- Lets a clinician read the lens number on an ophthalmoscope's focusing wheel, in a dark room.
- The numbers are on a film that turns 1.5 mm in front of the inner face of the rear cover; nothing may touch it.
- The cover's wall is 1.5 mm thick, with a 6.7 mm round hole over the numbers. The lens is fitted from inside and must not fall or be pushed out through the hole.
- Inside, the space round the hole is free to a radius of about 5 mm.
- The numbers should look about half as large again.
- Dry, indoor use; occasional touch by fingers. 50,000 a year.

With the film so close, only a strongly curved lens enlarges it noticeably. I use a plano-convex lens, flat side to the film, with a 4 mm radius. In acrylic that gives a focal length of 4 / 0.491 = 8.1 mm. The film lies 0.5 mm from the flat face and the lens is 3.4 mm thick, which counts as 0.5 + 3.4 / 1.49 = 2.8 mm. The enlargement is 1 / (1 - 2.8 / 8.1), or about 1.5.

The lens body is 6.5 mm across, to fit the hole with room for cement. A flange 8.9 mm across and 1 mm thick bears on the inside of the cover, so a finger can't push the lens out through the hole; the bond keeps it from going inward.

It's moulded in polished inserts and gated on the flange, away from the view. The dome stands about 0.9 mm proud of the cover, so it can get scratched.

The part in OpenSCAD (millimetres):

```openscad
// Magnifier.

$fn = 96;

WALL = 1.5;
THIN = 1.2;
MAGNIFIER_D = 6.5;
MAGNIFIER_R = 4;

eps = 0.01;

function sag(x, curvature) =
    curvature * x * x / (1 + sqrt(1 - pow(curvature * x, 2)));

// Flat on z = 0; above its edge a spherical face, hollow if the curvature is negative.
module lens(diameter, edge, curvature) {
    r = diameter / 2;
    angle = asin(curvature * r);
    steps = ceil($fn * abs(angle) / 360);
    face = [
        for (i = [0 : steps])
            let (x = sin(angle * (1 - i / steps)) / curvature)
            [x, edge + sag(r, curvature) - sag(x, curvature)]
    ];

    rotate_extrude()
        polygon(concat([[0, 0], [r, 0]], face));
}

module magnifier() {
    cylinder(r = MAGNIFIER_D / 2 + THIN, h = 1);
    lens(MAGNIFIER_D, 1 + WALL / 2, 1 / MAGNIFIER_R);
}

magnifier();
```
